The frame of a telescopic handler has two of these lengthwise members, so 600 a year. Coordinates are x rearward and z above ground, in mm.
- Boom pivot: 120 mm boss at (4300, 1765), pulling forward with 240 kN.
- Axle centres: (50, 538) and (3150, 538). Beams are 150 wide and 160 high. Cross plates above them have their undersides at z = 795.
- The rear beam must be stopped at 8 degrees of rocking, when its top reaches z = 664 beside this member.
- Steering gear reaches z = 765 at x = 185 to 235 and x = 2965 to 3015.
- A stabiliser pushes up with 60 kN at x = -765.
- Pins with 82 and 52 mm heads enter from outside at (3720, 915) and (3400, 885).
- Hose openings: 180 mm at (2150, 740), 100 mm at (1100, 865).
- Tanks hang on M16 screws at (1250, 810), (1440, 810), (1630, 810), (2001, 850), (2259, 560), (2397, 780) and (2534, 1000).

Everything mates in one plane, so I make this a flat S355 plate, 25 mm thick and laser-cut in one piece about 5.5 m long.

The weak place is the neck over the front axle. The cross plate fixes its lower edge at z = 795, and I put the upper edge at 1030, leaving 235 mm. The stabiliser gives 60 kN x 0.95 m = 57 kNm on 25 x 235² / 6 = 230,000 mm³, or 248 MPa, under the 345 MPa yield at this thickness.

Over the rear axle the arch carries a tooth, about 100 mm wide, down to z = 664. The beam meets it at 8 degrees, so no separate stop is needed.

At the tail the plate rises into a tower. Its 120.2 mm hole lets the boss slip in for welding and bears 240,000 / (120 x 25) = 80 MPa. In plate this thick a laser can miss by more than that 0.2 mm of play, so this hole is cut at 116 mm and then bored to size. Holes of 110 and 56 mm pass the pin heads. The tank holes are tapped in the plate, so nobody has to reach a nut behind it. Most corners of the long edges are rounded by 100 mm or more.

The part in FreeCAD (millimetres):

```python
"""Side plate."""

import FreeCAD as App
import Part
from FreeCAD import Vector
from math import cos, radians, tan

TYRE_R = 538
FRONT_X = 50
WHEELBASE = 3100
AXLE_Z = TYRE_R
REAR_X = FRONT_X + WHEELBASE
BEAM_H = 160
ROCK = 8
FRAME_IN = 300
FRAME_T = 25
FRAME_OUT = FRAME_IN + FRAME_T
NOSE_X = -850
NOSE_TOP = 720
TAIL_X = 4600
BELLY_Z = 465
RAIL_Z = 985
NECK_Z, ARCH_R = 1030, 180  # over the front axle
BRIDGE_Z = 795
PIVOT = (4300, 1765)
LIFT_BASE, LEVELLER_BASE = (3720, 915), (3400, 885)
BUMP_Z = AXLE_Z + FRAME_OUT * tan(radians(ROCK)) + BEAM_H / 2 / cos(radians(ROCK))
SIDE_PLATE = [
    (NOSE_X, BELLY_Z), (-360, BELLY_Z, 60), (150, BRIDGE_Z, 100), (300, BRIDGE_Z, ARCH_R), (460, BELLY_Z, 100),
    (2600, BELLY_Z, 100), (2820, BRIDGE_Z, 100), (REAR_X - 70, BRIDGE_Z, 20), (REAR_X - 50, BUMP_Z, 10), (REAR_X + 50, BUMP_Z, 10),
    (REAR_X + 70, BRIDGE_Z, 20), (3400, BRIDGE_Z, 100), (3600, 520, 100), (TAIL_X, 520), (TAIL_X, 1300, 500), (4640, 1855, 110),
    (3980, 1850, 500), (2250, RAIL_Z, 300), (900, RAIL_Z, 300), (450, NECK_Z, 300), (100, NECK_Z, 300),
    (-380, 925, 100), (-620, NOSE_TOP, 60), (NOSE_X, NOSE_TOP)]
HOSE_PORT = (2150, 740)
HOSE_PORT_D = 180
CAB_PORT = (1100, 865)
PORT_D = 100
TOWER_BOSS_D = 120
TANK_LEAN = tan(radians(32))
OIL_X = 1800
OIL_L = 340
FUEL_BOLTS, OIL_EAR_Z = [(x, 810) for x in (1250, 1440, 1630)], 850
OIL_BOLTS = [(OIL_X + x + (z - BELLY_Z) * TANK_LEAN, z) for x, z in [*[(OIL_L + 60, z) for z in (560, 780, 1000)], (-40, OIL_EAR_Z)]]  # three behind the tank, one ahead of it
WELD_FIT = 0.2


def outline(y, corners):
    """A closed line through corners, from a sharp first one; a third number rounds that corner."""
    points = [Vector(c[0], y, c[1]) for c in corners]
    edges = []
    last = points[0]
    for i in range(1, len(corners)):
        corner = points[i]
        if len(corners[i]) == 2:
            edges.append(Part.LineSegment(last, corner).toShape())
            last = corner
            continue
        r = corners[i][2]
        before = (corner - points[i - 1]).normalize()
        after = (points[(i + 1) % len(points)] - corner).normalize()
        half = before.getAngle(after) / 2
        start = corner - before * (r * tan(half))
        middle = corner + (after - before).normalize() * (r / cos(half) - r)
        end = corner + after * (r * tan(half))
        edges.append(Part.LineSegment(last, start).toShape())
        edges.append(Part.Arc(start, middle, end).toShape())
        last = end
    edges.append(Part.LineSegment(last, points[0]).toShape())
    return Part.Wire(edges)


plate = Part.Face(outline(FRAME_T / 2, SIDE_PLATE)).extrude(Vector(0, -FRAME_T, 0))

holes = [
    (PIVOT, TOWER_BOSS_D + WELD_FIT),
    (LIFT_BASE, 110),
    (LEVELLER_BASE, 56),
    (HOSE_PORT, HOSE_PORT_D),
    (CAB_PORT, PORT_D),
    *[(bolt, 16) for bolt in FUEL_BOLTS + OIL_BOLTS],
]
result = plate.cut([
    Part.makeCylinder(d / 2, FRAME_T + 2, Vector(x, FRAME_T / 2 + 1, z), Vector(0, -1, 0))
    for (x, z), d in holes
])
Part.show(result)
```
